Air tubes and wires reach a moving carriage through a flexible conduit, 28 mm thick, that arches over from a fixed box. The conduit's end needs a firm seat beside the carriage.

Datum: midway between two M5 holes, 24 mm apart along x, 10 deep, in the carriage's flat top face. y points outward.

- The face ends at y = 6; beyond it is free air.
- The conduit's gland stands at x = -2, y = 31.5. It has an M32 thread 11 mm long, a hexagon 39 across flats above and a nut 5 mm high below.
- A 29 mm cylinder tube rises at x = 6, y = -24.5 and must not be touched.
- The conduit pulls with up to 30 N in any direction while the carriage travels 120 mm and swings 90 degrees.
- Needed: 500 a year.

A flat plate does it: two screws on the carriage, one large hole out in the air. It is laser-cut from S235 and painted, with no bend and no tool.

The gland sets the thickness. Its thread is 11 mm long and the nut takes 5, so a 4 mm plate leaves 2 mm to spare. Strength follows easily: 30 N pulling upward acts 31.5 mm from the screws, and 945 N mm on the 43 mm of width left between their holes and edges gives 8 MPa.

The outline is 54 x 63 mm with 6 mm corners. It leaves at least 25 mm around the gland's centre, so the hexagon, 22.5 mm to its corners, lies fully on the plate. The inner edge stops 6.5 mm behind the screws, clear of the cylinder tube. The holes are 5.5 mm for the screws and 32.5 mm for the gland.

CAD program (FreeCAD, mm):

```python
"""Conduit plate. The brief's datum, midway between the two screws, lies at x = -10, y = 65.5 here; z = 0 is the carriage's top face."""

import FreeCAD as App
import Part
from FreeCAD import Vector

WEB_Y = 65.5
CONDUIT_AT = (-12, 97)
CONDUIT_PLATE_T = 4
CONDUIT_PLATE, CONDUIT_SCREWS = [(-38, 59), (16, 59), (16, 122), (-38, 122)], [(-22, WEB_Y), (2, WEB_Y)]

points = CONDUIT_PLATE
thickness = CONDUIT_PLATE_T
holes = [(5.5, CONDUIT_SCREWS), (32.5, [CONDUIT_AT])]
radius = 6

outline = Part.makePolygon([Vector(x, y, 0) for x, y in [*points, points[0]]])
plate = Part.Face(outline).extrude(Vector(0, 0, thickness))
corners = [e for e in plate.Edges if abs(e.CenterOfMass.z - thickness / 2) < 1e-6]
plate = plate.makeFillet(radius, corners)

for d, places in holes:
    for x, y in places:
        plate = plate.cut(Part.makeCylinder(d / 2, thickness + 2, Vector(x, y, -1)))

result = plate
Part.show(result)
```
